When a robot joint overruns its range, a pin in one casting must meet a 20 mm post of quenched and tempered steel in the other, and the two together must absorb about 800 J by bending. The pin stands in a 20 mm H7 socket, 45 mm deep, in grey iron that may be loaded with 35 kN at most; the post's root is 60 mm from the pin's root, the post reaches 57 mm toward it, and the opposite casting sweeps past 36 mm from the pin's root. Each pin carries a stretched polyurethane sleeve from 3 to 32 mm. A bent pin has to be replaceable on site, and 9,000 are needed a year.

This is a mechanical fuse, so its yield matters more than its stiffness. In quenched and tempered 42CrMo4, a 20 mm round bends fully at 750 MPa x 20³ / 6 = 1.0 kN m. With pin and post touching midway, 30 mm from each root, that is 33 kN. But 750 MPa is only the least yield of this steel. So deep a bend calls up its tensile strength, 1000 to 1200 MPa, and with it 44 to 53 kN, where the iron may take 35: the socket could break before the pin had done its work. So the pin is of C45, quenched and tempered to a tensile strength of 700 to 780 MPa, and the post's designer is asked for the same. The two then bend at 31 to just under 35 kN; a pair from each batch is to be bent in a press to prove it. With a post of 42CrMo4 the load could still reach 44 kN. C45 of this size usually comes at 650 to 800 MPa, so the narrower band has to be ordered. Each degree that both bend then absorbs about 2 x 0.93 kN m x 0.0175 = 33 J with the softest of this steel, so 800 J needs about 25°.

The pin is plain along its whole 78 mm, because a step would gather the bending in one place. It stands 33 mm out of its socket: enough to carry the sleeve, and 3 mm clear of the passing casting.

It is turned and then ground to 20.03 mm for a press fit. An M10 thread in the free end, 15 mm deep, takes a puller. The tightest fit, 0.03 mm, holds the pin with about 30 kN; an M6 screw of class 12.9 bears only about 20 kN, and an M10 bears 56 kN. The hole ends 15 mm from the root, where the moment is half, so the pin still bends at its root. But the post strikes the threaded end, whose wall is 5 mm: whether the thread stays round, and draws the tightest fits once the pin is bent, is to be tested.

CAD program (build123d, mm):

```python
"""Stop pin, of steel C45 quenched and tempered to 700 to 780 MPa."""

import math
from collections import namedtuple
from build123d import *

X, Y, Z = Vector(1, 0, 0), Vector(0, 1, 0), Vector(0, 0, 1)
Holes = namedtuple("Holes", "kind d depth way at sink sink_d", defaults=(0, 0))  # kind: clear, tap, tap through, ream, plain
Bore = namedtuple("Bore", "way at steps cored", defaults=(0,))  # steps: (diameter, depth[, FIT])
Pocket = namedtuple("Pocket", "way at length width radius stock")
Slot = namedtuple("Slot", "way at along width length depth")
Turned = namedtuple("Turned", "start outside inside grooves undercuts cones", defaults=((), (), (), ()))


def on(point, way):
    """The plane through a point that looks along way."""
    across = Y if abs(way.X) > 0.9 else X
    return Plane(point, x_dir=across - way * across.dot(way), z_dir=way)


PITCH = {3: 0.5, 4: 0.7, 5: 0.8, 6: 1, 8: 1.25, 10: 1.5, 16: 2}  # ISO 261 coarse
CLEAR = {3: 3.4, 4: 4.5, 5: 5.5, 6: 6.6, 8: 9, 10: 11, 16: 18}  # ISO 273
SINK = {3: 6, 4: 8, 5: 10, 6: 11, 8: 15, 10: 18}
LEAD_IN, EDGE = 0.5, 0.4
GLAND_DEPTH = 1.15
STOP_D = 20
STOP_SOCKET = 45
STOP_GRIP = 0.03
STOP_FREE, STOP_RELIEF = 33, (40, 24)  # the pin's free length; diameter and depth of the room in which the post bends


def puller_tap(stop):
    d, end = stop.outside[-1]
    size, depth = (10, 15) if d >= STOP_D else (6, 10)  # M10 bears more than the tightest press fit holds
    return Holes("tap", size, depth, Z, [(0, 0, end)])


STOP_PIN, STOP_POST = (Turned(-STOP_SOCKET, [(STOP_D + STOP_GRIP, free)]) for free in (STOP_FREE, STOP_FREE + STOP_RELIEF[1]))


def half_section(points):
    """A closed outline of (radius, z), to revolve about Z."""
    with BuildSketch(Plane.XZ) as sketch:
        with BuildLine():
            Polyline(*points, close=True)
        make_face()
    return sketch.sketch


def hull_path(circles):
    """Where a band round circles (u, v, radius), taken anticlockwise, meets each, passes its middle, and leaves it."""
    leave = [math.atan2(b[1] - a[1], b[0] - a[0]) - math.acos((a[2] - b[2]) / math.dist(a[:2], b[:2])) for a, b in zip(circles, [*circles[1:], circles[0]])]
    arcs = []
    for k, (u, v, radius) in enumerate(circles):
        wrap = (leave[k] - leave[k - 1]) % math.tau
        arcs.append([(u + radius * math.cos(leave[k - 1] + wrap * t), v + radius * math.sin(leave[k - 1] + wrap * t)) for t in (0, 0.5, 1)])
    return arcs


def hull(plane, circles):
    """A section of arcs and their tangents."""
    arcs = hull_path(circles)
    with BuildSketch(plane) as sketch:
        with BuildLine():
            for arc, following in zip(arcs, [*arcs[1:], arcs[0]]):
                ThreePointArc(*arc)
                Line(arc[2], following[0])
        make_face()
    return sketch.sketch


def oblong(u0, u1, v0, v1, radius):
    return [(u1 - radius, v1 - radius, radius), (u0 + radius, v1 - radius, radius), (u0 + radius, v0 + radius, radius), (u1 - radius, v0 + radius, radius)]


def stepped(start, steps, sign):
    """The (radius, z) line of the outside (sign 1) or the inside (-1) of a turned piece. Edges are chamfered, but for those of necks and deep in narrow holes."""
    line = []
    for k, (d, end) in enumerate(steps):
        low, high = (d > 0 and all(sign * (d - other) > 2 * EDGE and d >= 12 for other, _ in beyond) for beyond in (steps[:k], steps[k + 1:]))
        line += [(d / 2 - sign * EDGE, start), (d / 2, start + EDGE)] if low else [(d / 2, start)]
        line += [(d / 2, end - EDGE), (d / 2 - sign * EDGE, end)] if high else [(d / 2, end)]
        start = end
    return line


def outside_line(piece):
    """The stepped outside with its cones."""
    line = stepped(piece.start, piece.outside, 1)
    for (first_d, start), (last_d, end) in piece.cones:
        before = [(r, z) for r, z in line if z < start or piece.start < z == start and r > first_d / 2]
        line = [*before, (first_d / 2, start), (last_d / 2, end), *((r, z) for r, z in line if z > end)]
    return line


def turned_section(piece):
    inside = stepped(piece.start, piece.inside or [(0, piece.outside[-1][1])], -1)
    with BuildSketch(Plane.XZ) as sketch:
        with BuildLine():
            Polyline(*outside_line(piece), *inside[::-1], close=True)
        make_face()
        for d, start, end in piece.grooves:
            with Locations((d / 2, start)):
                Rectangle(2 * GLAND_DEPTH, end - start, align=Align.MIN, mode=Mode.SUBTRACT)
        for d, start, end in piece.undercuts:
            with Locations((0, start)):
                Rectangle(d / 2, end - start, align=Align.MIN, mode=Mode.SUBTRACT)
    return sketch.sketch


def hole_steps(holes):
    """Diameters and depths of one hole, from its mouth."""
    steps = [(holes.sink_d or SINK[holes.d], holes.sink)] if holes.sink else []
    if holes.depth:
        steps.append((CLEAR[holes.d] if holes.kind == "clear" else holes.d, holes.depth))
    if holes.kind == "tap":
        steps.append((holes.d - PITCH[holes.d], holes.depth + 2 * PITCH[holes.d]))
    if holes.kind == "ream":
        steps.append((holes.d - 0.2, holes.depth + 1))
    return steps


def bore_line(bore):
    line, top = [(0, 0)], 0
    for d, depth, *fit in bore.steps:
        line += [(d / 2 + LEAD_IN, -top), (d / 2, -top - LEAD_IN)] if fit else [(d / 2, -top)]
        line.append((d / 2, -depth))
        top = depth
    return [*line, (0, -top)]


def slot_mouth(slot):
    with BuildSketch(Plane(slot.at, x_dir=slot.along, z_dir=slot.way)) as mouth:
        SlotOverall(slot.length, slot.width)
    return mouth.sketch


def machine(*features):
    """Cuts flats, pockets, slots, bores and holes in the part that is being built."""
    for feature in features:
        if isinstance(feature, Holes):
            with Locations(*(on(point, feature.way) for point in feature.at)):
                for d, depth in hole_steps(feature):
                    Cylinder(d / 2, depth, align=BELOW, mode=Mode.SUBTRACT)
        elif isinstance(feature, Bore):
            revolve(on(feature.at, feature.way) * half_section(bore_line(feature)), Axis(feature.at, feature.way), mode=Mode.SUBTRACT)
        elif isinstance(feature, Slot):
            extrude(slot_mouth(feature), feature.depth, dir=-feature.way, mode=Mode.SUBTRACT)
        elif isinstance(feature, Pocket):
            floor = hull(on(feature.at, feature.way), oblong(-feature.length / 2, feature.length / 2, -feature.width / 2, feature.width / 2, feature.radius))
            extrude(floor, feature.stock + 1, dir=feature.way, mode=Mode.SUBTRACT)
        else:
            with Locations(on(feature.at, feature.way)):
                Box(feature.length, feature.width, feature.stock + 1, align=ABOVE, mode=Mode.SUBTRACT)


ABOVE, BELOW = (Align.CENTER, Align.CENTER, Align.MIN), (Align.CENTER, Align.CENTER, Align.MAX)


def turned(piece, *features):
    with BuildPart() as part:
        revolve(turned_section(piece))
        machine(*features)
    return part.part


result = turned(STOP_PIN, puller_tap(STOP_PIN))
```
